- Purpose: guide one end of a long loop of fibre slack in a shallow drawer. The loop's other end turns 232 mm away.
- Datum: centre of the turn, drawer floor z = 0, x outward from the drawer's middle.
- 48 fibres in 0.9 mm buffer pass round it, some more than once. They must not bend below 30 mm radius or ride up.
- Fixing: M3 post, 4.2 across and 5 high, at x = 22, y = 0; 3 mm pegs, 0.6 high, at x = 10, y = ±31.
- Splice cassettes fill the space inward of x = -38.
- A cable clamp takes up x = 47 to 71, y = 38 to 48, above z = 15.
- The housing's top passes at z = 37.9.
- Fibres are laid in by hand from above. 8,000 a year.

A full drum of 43 mm radius would run into the cassettes, and the straight sides of the loop need no support. So this is a half disc with its flat side at x = 0.

The curve has a radius of 43 mm, well above the fibre's 30. Draft takes it to 42.7 at the foot. Three tabs, 2 mm thick, reach out to 60 mm at z = 15 and keep the turns down. The channel under them is 17 x 15 mm, or 255 mm², while one turn of 48 fibres takes 48 x 0.9² = 39. Each tab spans only 29 degrees, so fibres slip in between them, and the clamp lies in one of the gaps.

It is moulded in ABS with 2 mm walls and an open top, so the core fills the inside and no slide is needed. The screw boss is 5.1 mm high round a 5 mm post: the steel limits the squeeze on the plastic. Two 3.6 mm holes drop over the pegs.

CAD program (OpenSCAD, mm):

```openscad
// Spool. Half spool; three tabs keep the turns from riding off.

$fn = 96;
eps = 0.01;

DRAFT = 1;
ROOT_R = 0.5;
PEG_HOLE = 3.6;
SPOOL_R = 43;
SPOOL_H = 17;
SPOOL_WALL = 2;
SPOOL_TAB_R = 60;
SPOOL_TAB_ARC = 29;
SPOOL_TABS = 3;
SPOOL_SCREW = 22;
SPOOL_SEAT = 5.1;
SPOOL_BOSS_D = 9;
SPOOL_PEG = [10, 31];
SPOOL_BORE = 4.8;
SIDES = [-1, 1];

under_tabs = SPOOL_H - SPOOL_WALL;
swing = 180 - SPOOL_TAB_ARC;

function arc(radius, half_angle, steps) =
    [for (i = [0:steps])
        let (a = half_angle * (2 * i / steps - 1))
        radius * [cos(a), sin(a)]];

// A half disc on +x, its straight side at x = back.
module half_round(radius, back = 0, corner = 0) {
    reach = radius - corner;
    half_angle = acos((back + corner) / reach);
    hull() {
        polygon(arc(radius, half_angle, $fn));
        if (corner > 0)
            for (side = SIDES)
                translate([back + corner, side * reach * sin(half_angle)])
                    circle(r = corner);
    }
}

// A half disc drawn down from the height top, drafted, with a rounded floor.
module sunk(top, depth, disc_r, back = 0, corner = 0, radius = 0) {
    steps = radius > 0 ? 12 : 1;
    floor_inset = (depth - radius) * tan(DRAFT) + radius / cos(DRAFT);
    // [inset, depth] of each level, from the top to the floor
    levels = concat(
        [[0, 0]],
        [for (i = [(radius > 0 ? 0 : 1):steps])
            let (a = DRAFT + (90 - DRAFT) * i / steps)
            [floor_inset - radius * cos(a), depth - radius + radius * sin(a)]]
    );
    hull()
        for (level = levels)
            translate([0, 0, top - level[1]])
                linear_extrude(eps)
                    half_round(disc_r - level[0], back + level[0], max(corner - level[0], 0));
}

module tab() {
    polygon(concat([[0, 0]], arc(SPOOL_TAB_R, SPOOL_TAB_ARC / 2, 24)));
}

module rim() {
    translate([0, 0, under_tabs])
        linear_extrude(SPOOL_WALL) {
            half_round(SPOOL_R);
            for (i = [0:SPOOL_TABS - 1])
                rotate(-swing / 2 + i * swing / (SPOOL_TABS - 1))
                    tab();
        }
}

module spool() {
    difference() {
        union() {
            sunk(under_tabs, under_tabs, SPOOL_R);
            rim();
        }
        sunk(SPOOL_H, under_tabs, SPOOL_R - SPOOL_WALL, SPOOL_WALL, 1.5, 2 * ROOT_R);
    }
}

module boss() {
    translate([SPOOL_SCREW, 0, 0])
        cylinder(h = SPOOL_SEAT, r1 = SPOOL_BOSS_D / 2, r2 = SPOOL_BOSS_D / 2 - 0.2);
}

difference() {
    union() {
        spool();
        boss();
    }
    translate([SPOOL_SCREW, 0, -eps])
        cylinder(h = SPOOL_H + 2 * eps, d = SPOOL_BORE);
    for (side = SIDES)
        translate([SPOOL_PEG[0], side * SPOOL_PEG[1], -eps])
            cylinder(h = SPOOL_H + 2 * eps, d = PEG_HOLE);
}
```
